Design the hollow motor shaft of a robot's wrist joint. From the gear's output face, in mm, it meets: a seal lip of 18 diameter at z = 6 to 10; the gear's wave generator, bore 20, at 28 to 39; a seal lip of 24 at 41 to 45; ball bearings 25 x 37 x 7 at 47 to 54 and 88 to 95; the magnet rotor, bore 28, at 59 to 82; a brake hub, bore 22, at 100 to 111.5; and an encoder ring, bore 20, at 112.5 to 117.5. A cable tube of 14 diameter, which turns only with the joint's slow output, passes through it. It turns at up to 5,600 rpm with 1.6 N m at most, and the wave generator pushes about 150 N either way, which the front bearing takes. Grease lies at the front end. Need: 600 a year.

Stress is no issue: 1.6 N m gives under 2 MPa beneath the wave generator. Seal wear, fits and the order of fitting shape this part.

The largest diameter, a 30 mm collar at z = 54 to 59, sits between the front bearing and the rotor and locates both. From there the shaft steps down toward each end, so every ring passes only seats smaller than its own. Rotor, wave generator and brake hub are pressed on with 0.04 mm of interference. The encoder ring slides on.

The wave generator stands against a shoulder at z = 39, with a circlip groove in front of it, so thrust is held both ways.

The 15 mm bore clears the cable tube by 0.5 mm all round and leaves 1.5 mm of wall at the nose. I choose 42CrMo4, turned, drilled and reamed. The front end is induction hardened for the two seal lips, and all seats are then ground between centres.

The part in CadQuery (millimetres):

```python
"""Wrist rotor shaft."""

import cadquery as cq

SLIP = 0.02
TIGHT = 0.02
BEARING_TIGHT = 0.006
BOND = 0.1
LEAD = 0.5  # lead-in chamfer

bearing_size, seal, nose_seal, spring, lip = (12.5, 18.5, 7), (12, 16, 4), (9, 13, 4), (0.8, 0.4, 2), 2.2
shaft_bore, cam_seat, rotor_seat, collar, brake_seat, ring_seat = 7.5, 10, 14, 15, 11, 10
brake, ring = (16, 31, 14), (15, 5)
gear_end, cam, race, pilot = 45, 11, (30, 13), (34, 4)
stator, can_end = (19.5, 30, 23, 4), 98
clip_groove, clip_width = 19, 1.3  # DIN 471

# the stack along z
nose_seal_z = race[1] - 3 - nose_seal[2]
shaft_z = nose_seal_z - 2
seal_z = gear_end - pilot[1]
cam_end = seal_z - 2
cam_z = cam_end - cam
bearing_z = seal_z + seal[2] + 2
rotor_z = bearing_z + bearing_size[2]
spring_z = can_end - lip - spring[0]
wall_z = spring_z - bearing_size[2]
stack_end = wall_z - 2 - stator[3]
stack_z = stack_end - stator[2]
brake_end = can_end + brake[2]
shaft_end = brake_end + 0.5 + ring[1]


def chamfered(points):
    """A polygon whose corners (a, b, c) are broken by c."""
    out = []
    for before, point, after in zip([points[-1], *points], points, [*points[1:], points[0]]):
        if len(point) == 2:
            out.append(point)
        else:
            corner = cq.Vector(*point[:2])
            for other in (before, after):
                out.append((corner + (cq.Vector(*other[:2]) - corner).normalized() * point[2]).toTuple()[:2])
    return out


def rotor_shaft_section():
    """It steps down toward both ends, so that each ring and seal meets only its own seat. The nose reaches the seal in the output ring."""
    root, groove = clip_groove / 2, cam_z - clip_width
    nose, track, journal = nose_seal[0], seal[0], bearing_size[0] + BEARING_TIGHT
    land, cam_r, magnets = cam_seat - BOND, cam_seat + TIGHT, rotor_seat + TIGHT
    hub, code = brake_seat + TIGHT, ring_seat - SLIP
    return [
        (shaft_bore, shaft_z, 0.3), (nose, shaft_z, 0.7), (nose, groove - 3),
        (land, groove - 3, LEAD), (land, groove), (root, groove), (root, cam_z),
        (cam_r, cam_z), (cam_r, cam_end),
        (track, cam_end, 0.8), (track, bearing_z - 1.5),
        (journal, bearing_z - 0.5), (journal, rotor_z),
        (collar, rotor_z), (collar, stack_z),
        (magnets, stack_z), (magnets, wall_z, 0.4),
        (journal, wall_z), (journal, can_end + 2, 0.4),
        (hub, can_end + 2), (hub, shaft_end - ring[1], 0.3),
        (code, shaft_end - ring[1]), (code, shaft_end, 0.3), (shaft_bore, shaft_end, 0.3),
    ]


result = (
    cq.Workplane("XZ")
    .polyline(chamfered(rotor_shaft_section()))
    .close()
    .revolve(360, (0, 0), (0, 1))
)
```
